In a toy slot machine this piece times the stopping of three reels and feels for a win; 50,000 a year. It turns about a 4 mm axle, carried by keyed hexagon plugs, 10 mm across flats and 10 long, tapered 0.6° a side, whose shoulders stand 93.5 mm apart. Its three working planes lie 4, 42 and 80 mm from the left shoulder. Seen from the right, the reel shaft is 17 mm left of the axle and 76 above. At rest one tip in each plane bears on the reel at 40 left and 52 up; if all three are free, it swings 10° further clockwise. A pull turns it 42° anticlockwise. Then it must push back three acetal stop levers, whose toes, rounded to 1.5 mm radius, wait 23.7 mm right of the axle, by 3.1 mm, and drop them on the way home at 23, 19.5 and 16°, from the left. The right plug brings 0.31 N m at rest. Twist must stay under 1° with only the left tip blocked. Between the planes, keep within 13 mm of the axle.

Tips and cams slide on plastics, so I choose acetal, in one moulding: the timing between the cams then cannot shift. The stop levers are acetal too, and acetal squeaks and wears on itself, so the cams must get a PTFE grease for plastics at assembly.

The back is a tube of 16 mm diameter. With only the left tip blocked, 0.31 N m acts over 90 mm of tube and twists it by about 0.3°. The tip itself then presses with 310 / 65 = 4.8 N.

Each plane has a flat blade with a bent feeler on one side and a cam of 26.8 mm radius on the other. The toes wait at 23.7, so the cams push them back 3.1. The cams end 3.5° apart, which sets the order of the drops.

The mould parts along the tube. The blades are 4 mm thick there and thin towards their tips for draft. Slides from both ends form the hexagon bores; one corner is filled in, so each plug fits one way only. The bores taper like the plugs and are 0.08 mm tighter, so the plugs sit snug.

The model, in FreeCAD:

```python
"""Rocker.

The axle is the z axis, and +z points right; the left shoulder is at z = -55.
The feeler arms are drawn along +x. At rest the part is turned 146.8 degrees
from there, anticlockwise seen from the right.
"""

import math
import FreeCAD as App
import Part
from FreeCAD import Vector


def polar(r, angle, about=Vector(0, 0, 0)):
    return about + Vector(r * math.cos(math.radians(angle)), r * math.sin(math.radians(angle)), 0)


def bearing(p, q):
    return math.degrees(math.atan2(q.y - p.y, q.x - p.x))


def tan(angle):
    return math.tan(math.radians(angle))


FINE = 0.6
PITCH = 38
FIRST_REEL = -33
TRACK = -18
FLAT = 3
BLADE = 4
LUG_X = -57.5
CRANK_X = 40
FEELER_R = 62
FEELER_L = 21.5
TUBE_D = 16
PLUG_AF = 10
CAM_R = 26.8
CAM_START = 165
CAM_ENDS = (187, 190.5, 194)
REEL_X = [FIRST_REEL + k * PITCH for k in range(3)]
TRACK_X = [x + TRACK for x in REEL_X]
TUBE_X = LUG_X + BLADE / 2 + 0.5, CRANK_X - FLAT / 2


def slab(edges):
    """A closed outline in the xy plane, extruded by BLADE each way."""
    face = Part.Face(Part.Wire(edges))
    face.translate(Vector(0, 0, -BLADE))
    return face.extrude(Vector(0, 0, 2 * BLADE))


def arm(*joints):
    """A lever's outline through (centre, radius) joints."""
    links = []
    for (p, r), (q, s) in zip(joints, joints[1:]):
        a, b = bearing(p, q), math.degrees(math.acos((r - s) / p.distanceToPoint(q)))
        links.append(slab([
            Part.Arc(polar(s, a - b, q), polar(s, a, q), polar(s, a + b, q)).toShape(),
            Part.makeLine(polar(s, a + b, q), polar(r, a + b, p)),
            Part.Arc(polar(r, a + b, p), polar(-r, a, p), polar(r, a - b, p)).toShape(),
            Part.makeLine(polar(r, a - b, p), polar(s, a - b, q)),
        ]))
    return links[0].fuse(links[1:])


def sector(r, start, end, *corners):
    """An arc about the origin, closed through the corners."""
    arc = Part.Arc(polar(r, start), polar(r, (start + end) / 2), polar(r, end)).toShape()
    return slab([arc] + Part.makePolygon([polar(r, end), *corners, polar(r, start)]).Edges)


def hexagon(z, flats, length, draft=FINE):
    """One corner is cut off, so that it fits one way only."""
    ends = []
    for h in (0, length):
        inner = flats / 2 - h * tan(draft)
        r = inner / math.cos(math.radians(30))
        key = inner - 0.3
        half = (r - key) * tan(60)
        base = Vector(0, 0, z + h)
        corners = [base + Vector(key, -half, 0), base + Vector(key, half, 0)]
        ends.append(corners + [polar(r, 60 * k, base) for k in range(1, 6)])
    near, far = ends
    sides = zip(near, near[1:] + near[:1], far[1:] + far[:1], far)
    faces = [Part.Face(Part.makePolygon([*c, c[0]])) for c in [near, far, *sides]]
    return Part.Solid(Part.Shell(faces))


def blade(outline, z):
    """A plate across the axle, drafted both ways from the parting at y = 0."""
    thin = BLADE / 2 - 40 * tan(FINE)
    profile = [(-40, -thin), (0, -BLADE / 2), (40, -thin), (40, thin), (0, BLADE / 2), (-40, thin), (-40, -thin)]
    plate = Part.Face(Part.makePolygon([Vector(-80, y, h) for y, h in profile])).extrude(Vector(160, 0, 0))
    return plate.common(outline).translated(Vector(0, 0, z))


rocker = Part.makeCylinder(TUBE_D / 2, TUBE_X[1] - TUBE_X[0], Vector(0, 0, TUBE_X[0]))

lever = arm((Vector(0, 0, 0), 7), (Vector(44, 1, 0), 4.5), (Vector(FEELER_R - 1.5, 0, 0), 3.2))
feeler = slab(Part.makePolygon([
    Vector(FEELER_R - 1.7, 0, 0),
    Vector(FEELER_R - 1.2, -FEELER_L, 0),
    Vector(FEELER_R + 1, -FEELER_L, 0),
    Vector(FEELER_R + 1.7, 0, 0),
    Vector(FEELER_R - 1.7, 0, 0),
]).Edges)
for x, end in zip(TRACK_X, CAM_ENDS):
    # the cam holds a stop lever up
    cam = sector(CAM_R, CAM_START, end, polar(CAM_R - 5.3, end + 16), polar(5, 270), polar(5, 90))
    rocker = rocker.fuse(blade(lever.fuse([feeler, cam]).removeSplitter(), x))

socket = hexagon(TUBE_X[0], PLUG_AF - 0.08, (TUBE_X[1] - TUBE_X[0]) / 2)
rocker = rocker.cut(socket).cut(socket.mirror(Vector(0, 0, sum(TUBE_X) / 2), Vector(0, 0, 1)))

result = rocker.removeSplitter()
Part.show(result)
```
